- The part joins a toy robot's head to its body, and the head turns and tilts on it. Heights are from the underside of its foot, in mm.
- Body: two halves close round it. Together they leave a pocket 7.5 × 6.1 and 1.7 high, with a 4.5 hole upward. The part may neither turn nor rock in it.
- Head: a hard spherical socket, 7.4 across, centred at height 8.5, with a 6.0 throat below. The throat's cone allows a 4.4 stem 16° of tilt.
- An elastomer brake in the head grips with up to 175 N mm.
- Pull on the head: 90 N.
- The stem shows a little between head and body.
- 200,000 a year, used indoors.

The part is a bearing and a tie in one, so it is moulded in acetal, which slides well and is tough. A 7.2 mm ball leaves 0.1 mm all round in the hard socket and can't pass the 6.0 mm throat.

The 4.4 mm stem has 15.2 mm² of section, so a 90 N pull gives 5.9 MPa. In bending it yields at about 8.4 mm³ × 65 MPa = 540 N mm, three times the brake's most.

The foot is a rectangle, 7.4 × 6.0 × 1.6 mm, so that the brake can't turn it. It bears on some 28 mm² round the hole, 3 MPa at 90 N. Two blind holes core the ball from front and back, because a solid one would sink and lose its roundness.

The part in CadQuery (millimetres):

```python
"""Neck post. The underside of its foot is at z = 64.8, and its front faces -y."""

import math
import cadquery as cq

DRAFT = 1.0  # degrees, on the two holes in the ball
NECK_BALL = 7.2
NECK_STEM = 4.4
NECK_Z = 73.3
NECK_FOOT_W, NECK_FOOT_D, NECK_FOOT_T, NECK_FOOT_Z = 7.4, 6.0, 1.6, 64.8


def tan(degrees):
    return math.tan(math.radians(degrees))


def ball_core(d, z):
    """A blind hole along y, which keeps a thick ball from sinking."""
    start, end = 0.6, d
    r = 0.38 * d / 2
    return (
        cq.Workplane("XY", origin=(0, 0, z))
        .polyline([(0, start), (r, start), (r + (end - start) * tan(DRAFT), end), (0, end)])
        .close()
        .revolve(360, (0, 0), (0, 1))
    )


ball = cq.Workplane("XY", origin=(0, 0, NECK_Z)).sphere(NECK_BALL / 2)
stem = (
    cq.Workplane("XY", origin=(0, 0, NECK_FOOT_Z + 1))
    .circle(NECK_STEM / 2)
    .extrude(NECK_Z - NECK_FOOT_Z - 1)
)
foot = (
    cq.Workplane("XY", origin=(0, 0, NECK_FOOT_Z))
    .rect(NECK_FOOT_W, NECK_FOOT_D)
    .extrude(NECK_FOOT_T)
    .edges("|Z")
    .fillet(0.6)
)
core = ball_core(NECK_BALL, NECK_Z)

post = ball.union(stem).union(foot).cut(core).cut(core.mirror("XZ"))

result = post
```
